Under a toy car's circuit board, this part carries both wheels and a spring that pushes them up against the motor shafts.

Datum: the board's underside, midway between the wheels; x forward, y left, z up, mm.

- Board, 1.6 thick, ends at x -23, y ±33.5. Thread-forming 2.5 screws come down at (±15,±20.5) and (±15.8,±28.6); locating holes 2.2 at (0,±10).
- Screws with 5.1 washers hang 2.7 down at (0,0) and (18.2,±11.5).
- Soldered pins stand up to 1.8 out of the board's underside at (-13.3,±2.6), (-13.3,±4.6), (-15.3,10.25), (-15.3,12.75), and at x -19.5 from y -4.1 to 4.1.
- Axles: 2 in diameter along y, at z -10.2. Head faces at y ±16.35, wheel hubs (5.4 across) at ±34.3; 0.25 play at each.
- Tyres at y ±40.3 rise and fall 0.85.
- Spring: pad seat at z -17.2, 2.5 screws at (±6.6,0); its arms press the axles at y ±28.5 to ±31.
- Floor at z -28.7. Catch the car before it rears 8 degrees.
- Loads: tyre 25 N up, 8 N inward; rear catch 10 N up.
- 10,000 yearly.

Both axles must stay in line and turn freely in plain holes, so I make one injection moulding in acetal, which runs well against steel.

A 1.6 mm plate lies on the board. From it hang two V-shaped webs for each axle. The inner eye is round, 2.25 mm, and lets the axle rock. The outer one is a slot with 0.5 mm of extra travel up and down, which gives the tyre its 0.85 mm. A nose on the outer web reaches y 34.05 to stop the hub. If it ended at the plate's tapered outline, at y 33.3, the hub would have about 1 mm of play instead of 0.25, so it stands out past that outline, and the slot runs on through it. A slide on each side forms nose, slot and eye, and draws outward. A lead-in on the inner eye would widen toward the middle of the car and lock in the mould, so the eye is plain; the axle's tip has a 0.3 mm chamfer and finds the 2.25 mm hole without it.

Eight bosses 9 mm long take the screws from above. Two longer ones bring the spring's seat down to z -17.2, and are cored from both ends. The plate has a waist and a 5.8 mm hole to clear the washers and the soldered pins.

Two fins reach down to 2 mm over the floor, 20.5 mm behind the axle, so they touch at about 6 degrees.

The model, in CadQuery:

```python
"""Wheel carrier. z = 0 lies against the board's underside."""

import math
import cadquery as cq

RIGHT, LEFT = -1, 1
SIDES = (RIGHT, LEFT)
DRAFT = 1
SLOPE = math.tan(math.radians(DRAFT))
ROOT_R = 0.4  # inside corners of the mouldings
BOARD_Z = 28.7  # underside over the floor
TAIL_X = -23
TAIL_W = 67
CORNER_R = 1
SCREW_D, SCREW_CLEAR, SCREW_PILOT = 2.5, 2.8, 2
PEG_D = 2
PEG_H = 1.4
MOTOR_Y = 33  # front of the can from the middle
TYRE_D = 37
WHEEL_Y = 40.3  # middle of the tyre
AXLE_Z = TYRE_D / 2
HUB_IN = 6
AXLE_D = 2
AXLE_PLAY, AXLE_END_PLAY = 0.25, 0.25
AXLE_FLOAT = 0.5  # it rocks in the inner eye, and the outer one is a slot: the tyre can rise and fall 0.85, of which the tolerances take 0.56
EAR_X = 15
EAR_Y = 12.5
PLATE_T, CARRIER_L, CARRIER_WAIST, WAIST_R = 1.6, 38, 21, 4
WING_Y = (15, TAIL_W / 2)
CARRIER_SCREW = (15.8, 28.6)
CARRIER_PEG_Y = 10
BOSS_D, BOSS_H = 5, 9
WEB_SPAN, OUTER_WEB_Y, EYE_D = 35, 32.3, 6
INNER_WEB_SPAN, INNER_WEB_Y, INNER_WEB_T, INNER_EYE_D = 18, 17.5, 1.8, 4.8
EYE_DROP = BOARD_Z - AXLE_Z
NOSE_D = 5.4
NOSE_Y = WHEEL_Y - HUB_IN - AXLE_END_PLAY
CARRIER_RIB_T = 1
HEEL_X, HEEL_CLEAR, HEEL_W, HEEL_T = -20.5, 2, 3, 2  # two fins ride clear of the floor, and catch the car at 6 degrees when it rears
POST_WAY_D = 5.8  # round the screw and washer at the origin
LEAF_T = 0.4
LEAF_ANGLE = 14
LEAF_SCREW_X = 6.6
LEAF_ROOT_Y = 4.5
LEAF_LAND_Y = 28.5
LEAF_RISE = (LEAF_LAND_Y - LEAF_ROOT_Y) * math.tan(math.radians(LEAF_ANGLE))
LEAF_Z = AXLE_Z - AXLE_D / 2 - LEAF_RISE - LEAF_T  # underside of the pad
LEAF_BOSS_D, LEAF_BOSS_H = 5.6, BOARD_Z - LEAF_Z - LEAF_T
LEAF_SCREWS = [(way * LEAF_SCREW_X, 0) for way in (-1, 1)]
EARS = [(way * EAR_X, side * (MOTOR_Y - EAR_Y)) for side in SIDES for way in (-1, 1)]
CARRIER_SCREWS = [(way * CARRIER_SCREW[0], side * CARRIER_SCREW[1]) for side in SIDES for way in (-1, 1)]
CARRIER_PEGS = [(0, side * CARRIER_PEG_Y) for side in SIDES]


def drafted_slab(y, width, depth):
    """Hangs from z = 0, where it is width thick, and thins downward by the draft."""
    top, bottom = width / 2, width / 2 - depth * SLOPE
    return (
        cq.Workplane("YZ")
        .polyline([(y - top, 0), (y + top, 0), (y + bottom, -depth), (y - bottom, -depth)])
        .close()
        .extrude(CARRIER_L, both=True)
    )


def carrier_web(span, y, thickness, eye):
    """A V that hangs from the plate and ends in the axle's eye."""
    reach = (span / 2, EYE_DROP - PLATE_T)
    flank = math.atan2(reach[1], reach[0]) - math.acos(eye / 2 / math.hypot(*reach))
    tip = (eye / 2 * math.cos(flank), eye / 2 * math.sin(flank) - EYE_DROP)
    web = (
        cq.Workplane("XZ", origin=(0, y, 0))
        .moveTo(*tip)
        .lineTo(span / 2, -PLATE_T)
        .lineTo(-span / 2, -PLATE_T)
        .lineTo(-tip[0], tip[1])
        .threePointArc((0, -EYE_DROP - eye / 2), tip)
        .close()
        .extrude(thickness, both=True)
    )
    return web.intersect(drafted_slab(y, thickness + 2 * EYE_DROP * SLOPE, EYE_DROP + eye))


def carrier_heel():
    """A fin behind the screw boss at (-15, 20.5)."""
    y, front, depth = MOTOR_Y - EAR_Y, -EAR_X - SCREW_D / 2, BOARD_Z - HEEL_CLEAR
    back = HEEL_X - HEEL_W / 2
    points = [(back - depth * SLOPE, -PLATE_T), (back, -depth), (back + HEEL_W, -depth), (front - 0.3, 1 - BOSS_H), (front, -PLATE_T)]
    side = cq.Sketch().polygon(points + points[:1]).vertices("<Y").fillet(HEEL_W / 2 - 0.1).reset()
    heel = cq.Workplane("XZ", origin=(0, y, 0)).placeSketch(side).extrude(HEEL_T, both=True)
    return heel.intersect(drafted_slab(y, HEEL_T, BOARD_Z))


def screw_boss(d=BOSS_D, height=BOSS_H):
    """Hangs from a patch of plate under z = 0; its cored hole takes a 2.5 thread-forming screw."""
    patch = d / 2 + ROOT_R
    boss = (
        cq.Workplane("XZ")
        .polyline([(0, 0), (patch, 0), (patch, -PLATE_T), (d / 2 - PLATE_T * SLOPE, -PLATE_T), (d / 2 - height * SLOPE, -height), (0, -height)])
        .close()
        .revolve(360, (0, 0, 0), (0, 1, 0))
    )
    return roots(boss).fillet(ROOT_R)


def pilot_hole():
    """Cored through a boss, with a lead-in and a little draft."""
    radius, mouth, taper = SCREW_PILOT / 2, SCREW_D / 2 + 0.1, 0.05
    return (
        cq.Workplane("XZ")
        .polyline([(0, 0), (0, -BOSS_H), (radius - taper, -BOSS_H), (radius + taper, radius + taper - mouth), (mouth, 0)])
        .close()
        .revolve(360, (0, 0, 0), (0, 1, 0))
    )


def roots(body, z=-PLATE_T):
    """The edges where walls, ribs and bosses meet a plate's face at z."""
    faces = body.faces("|Z").filter(lambda face: abs(face.Center().z - z) < 0.01)
    return body.newObject([edge for face in faces.vals() for wire in face.innerWires() for edge in wire.Edges()])


def axle_way():
    """The left axle's: a round inner eye, plain so that the slide can draw outward, and an upright slot in the outer one."""
    radius, start = (AXLE_D + AXLE_PLAY) / 2, INNER_WEB_Y - INNER_WEB_T
    eye = cq.Workplane("XZ", origin=(0, start, -EYE_DROP)).circle(radius).extrude(start - OUTER_WEB_Y)
    slot = (
        cq.Workplane("XZ", origin=(0, WHEEL_Y, -EYE_DROP))
        .slot2D(2 * AXLE_FLOAT + 2 * radius, 2 * radius, 90)
        .extrude(WHEEL_Y - OUTER_WEB_Y + PLATE_T)
    )
    return eye.union(slot)


def carrier_outline():
    inner, outer = WING_Y
    heel_y, heel_side = MOTOR_Y - EAR_Y, 1.5 * HEEL_T
    half = [(CARRIER_WAIST / 2, inner), (CARRIER_L / 2, inner), (CARRIER_L / 2, outer), (-CARRIER_L / 2, outer), (-CARRIER_L / 2, heel_y + heel_side),
            (TAIL_X, heel_y + heel_side), (TAIL_X, inner), (-CARRIER_WAIST / 2, inner)]
    points = half + [(x, -y) for x, y in reversed(half)]
    reach = CARRIER_WAIST / 2 + 1
    waist = cq.selectors.BoxSelector((-reach, -TAIL_W, -1), (reach, TAIL_W, 1))
    return (
        cq.Sketch()
        .polygon(points + points[:1])
        .vertices(-waist)
        .fillet(CORNER_R)
        .reset()
        .vertices(waist)
        .fillet(WAIST_R)
        .reset()
    )


# a rib ties the two webs
rib = (
    cq.Workplane("XY", origin=(0, (OUTER_WEB_Y + INNER_WEB_Y) / 2, -PLATE_T))
    .rect(CARRIER_RIB_T + 0.2, OUTER_WEB_Y - INNER_WEB_Y)
    .extrude(-EYE_DROP / 2, taper=DRAFT)
)
wing = (
    carrier_web(WEB_SPAN, OUTER_WEB_Y, PLATE_T, EYE_D)
    .union(carrier_web(INNER_WEB_SPAN, INNER_WEB_Y, INNER_WEB_T, INNER_EYE_D))
    .union(rib)
    .union(carrier_heel())
    .mirror("XZ", union=True)
)

carrier = (
    cq.Workplane("XY", origin=(0, 0, -PLATE_T))
    .box(2 * CARRIER_L, 2 * TAIL_W, PLATE_T, centered=(True, True, False))
    .union(wing)
)
carrier = roots(carrier).fillet(ROOT_R)

boss = screw_boss()
for x, y in EARS + CARRIER_SCREWS:
    carrier = carrier.union(boss.translate((x, y, 0)))
leaf_boss = screw_boss(LEAF_BOSS_D, LEAF_BOSS_H)
for x, y in LEAF_SCREWS:
    carrier = carrier.union(leaf_boss.translate((x, y, 0)))

carrier = carrier.intersect(cq.Workplane("XY").placeSketch(carrier_outline()).extrude(-BOARD_Z, taper=DRAFT))

# the wheels' hubs run against them; they stand out past the outline, which would trim them
noses = (
    cq.Workplane("XZ", origin=(0, OUTER_WEB_Y, -EYE_DROP))
    .circle(NOSE_D / 2)
    .extrude(OUTER_WEB_Y - NOSE_Y, taper=DRAFT)
    .mirror("XZ", union=True)
)
carrier = carrier.union(noses)
carrier = carrier.cut(axle_way().mirror("XZ", union=True))  # through the webs and the noses

peg = cq.Workplane("XY").circle(PEG_D / 2).extrude(PEG_H).faces(">Z").edges().chamfer(0.3)
for x, y in CARRIER_PEGS:
    carrier = carrier.union(peg.translate((x, y, 0)))

carrier = carrier.cut(cq.Workplane("XY").circle(POST_WAY_D / 2).extrude(-PLATE_T))

pilot = pilot_hole()
for x, y in EARS + CARRIER_SCREWS:
    carrier = carrier.cut(pilot.translate((x, y, 0)))

# the long bosses are cored from above as well
core_h = LEAF_BOSS_H - BOSS_H
core = cq.Workplane(obj=cq.Solid.makeCone(SCREW_D / 2, SCREW_CLEAR / 2, core_h, pnt=cq.Vector(0, 0, -core_h)))
leaf_pilot = pilot.rotate((0, 0, 0), (1, 0, 0), 180)
for x, y in LEAF_SCREWS:
    carrier = carrier.cut(leaf_pilot.translate((x, y, -LEAF_BOSS_H))).cut(core.translate((x, y, 0)))

result = carrier
```
